We need the outer support for the pin on which a forklift's mast tilts, one each side, 300 a year. The pin is 40 mm across and lies crosswise. A chassis frame holds its inner end; your part holds the outer end and belongs to the chassis.

Measured from the pin's axis: the deck's underside is 55 above, the front rail's back face 305 ahead, and a cross rib 210 behind. Join all three. The mast's lug turns just inboard, so keep the inner face flat. A safety scanner's beam sweeps 73 below the axis; stay at least 10 clear of it.

A keeper plate on your outer face stops the pin from turning and sliding. Its two M8 screws sit 27 ahead of the axis, 25 above and 25 below.

The pin presses down with 20 kN at rated load, half of it on your part. Indoors, dry.

The part closes a box between deck, front rail and rib, so a plain rectangle does it: 515 long, to touch both ends, and 115 high. Its lower edge is 60 below the pin, which leaves 13 to the scanner's beam.

I take 20 mm S355 plate. The pin's 10 kN on 40 x 20 mm is 12.5 MPa, and 40 mm of steel remains under the hole, where the load presses. The thickness also gives the keeper's M8 screws full threads without nuts.

The outline is laser cut. The pin's hole is cut undersize and reamed to 40 only after the chassis is welded, in line with the inner frame, because welding would pull two finished holes out of line. The keeper's holes are tapped at the same stage. The edges are broken before welding, and the part is powder coated with the chassis. The pin's hole and the keeper's threads are plugged for that, since a coat of some 0.08 mm would keep the pin and the screws out.

The model, in CadQuery:

```python
"""Outrigger wall.

x runs toward the truck's tail and y up from the floor; the pin's axis is at PIVOT, not at the origin.
"""

import cadquery as cq

SIDES = (-1, 1)  # below, above the pin's axis
CHASSIS_FRONT = 135
BELLY = 90
DECK_Z = 205
PLATE = 20
THIN = 10
CROSS_Y = (660, 1680)
PIN_D = 40
KEEPER_OFF = 27
KEEPER_PITCH = 50
PIVOT = (450, 150)

x0 = CHASSIS_FRONT + THIN

result = (
    cq.Workplane("XY", origin=(x0, BELLY, 0))
    .box(CROSS_Y[0] - x0, DECK_Z - BELLY, PLATE, centered=False)
    .faces(">Z")
    .workplane(origin=(0, 0, PLATE))
    .pushPoints([PIVOT])
    .hole(PIN_D)
    .pushPoints([(PIVOT[0] - KEEPER_OFF, PIVOT[1] + k * KEEPER_PITCH / 2) for k in SIDES])
    .hole(8)
)
```
